Design the front plate of a control panel that lies on a sloping steel cover. Datum: the plate's centre on the cover's surface; x right, y up the slope.

A clear film, 99 × 105 mm, is glued over everything with a coloured layer 0.25 mm thick, open at keys, lamps and digits, and is pressed by greasy fingers with about 5 N. Under it, level with your front face 1.5 mm above the cover, come:
- six round key caps, 12.5 mm, at x = 0 and ±26.5, y = −1 and −24, moving 0.25 mm;
- a window pane, 51 × 35 × 1.5 mm, centred at y = 26;
- three 3 mm lamps, their tips 0.8 mm lower, at (−40, 34), (−40, 18) and (35, −35).

A circuit board hangs behind the cover on M3 threads that start from your plate, at (±44, ±49) and (±13.25, −12.5). Nothing of them may show or lift the film. 400 panels a year.

The film needs a flat bed, and caps and pane must end level with it, so the plate is 1.5 mm thick. Aluminium 5052-H32 is flat, light and soft enough for steel studs to be pressed into it. Laser cutting handles all the openings at 400 a year; then it is tumbled and painted dark.

Outside it is 103 × 110 mm, which leaves a rim of 2 to 2.5 mm round the film so that fingers do not catch its edge. The corners have a 1 mm radius.

Key holes are 13.1 mm, 0.3 mm clear all round a cap. That is enough for the board's position to vary without a key sticking, and small enough that the film does not sink in. The window opening is 51.6 × 35.6 mm, again 0.3 mm round the pane. Lamps get 3.4 mm holes.

The six M3 points are drilled for self-clinching studs, whose heads end flush under the coloured layer, which hides them. Two of them sit among the keys, so the board is held close to where it is pushed.

CAD program (CadQuery, mm):

```python
"""Keypad plate."""

import cadquery as cq

SIDES = (-1, 1)
CLEAR = {3: 3.4, 4: 4.5, 5: 5.5, 6: 6.6, 8: 9, 10: 11}
KEYPAD_SIZE = (103, 110)
KEYPAD_T = 1.5
DISPLAY_SIZE, DISPLAY_Y, PANE_LAP = (47, 31), 26, 2
ROW_PITCH = 16
KEY_D = 12.5
KEY_PLAY = 0.6
KEY_PITCH, KEY_ROWS = 26.5, (-1, -24)
KEYS = [(k * KEY_PITCH, y) for y in KEY_ROWS for k in (-1, 0, 1)]
LAMPS, LAMP_D = [(-40, DISPLAY_Y + ROW_PITCH / 2), (-40, DISPLAY_Y - ROW_PITCH / 2), (35, -35)], 3
KEYPAD_STUDS = [(s * x, y) for s in SIDES for x, y in ((44, 49), (KEY_PITCH / 2, sum(KEY_ROWS) / 2), (44, -49))]


def keypad_openings(window, depth, play=0):
    return (
        cq.Workplane("XY")
        .center(0, DISPLAY_Y)
        .rect(*window)
        .center(0, -DISPLAY_Y)
        .pushPoints(KEYS)
        .circle((KEY_D + KEY_PLAY + play) / 2)
        .pushPoints(LAMPS)
        .circle((CLEAR[LAMP_D] + play) / 2)
        .extrude(depth)
    )


plate = (
    cq.Workplane("XY")
    .box(*KEYPAD_SIZE, KEYPAD_T, centered=(True, True, False))
    .edges("|Z")
    .fillet(1)
    .cut(keypad_openings([side + 2 * PANE_LAP + 0.6 for side in DISPLAY_SIZE], KEYPAD_T))
)
studs = cq.Workplane("XY").pushPoints(KEYPAD_STUDS).circle(3 / 2).extrude(KEYPAD_T)  # clinch studs M3
plate = plate.cut(studs)

result = plate
```
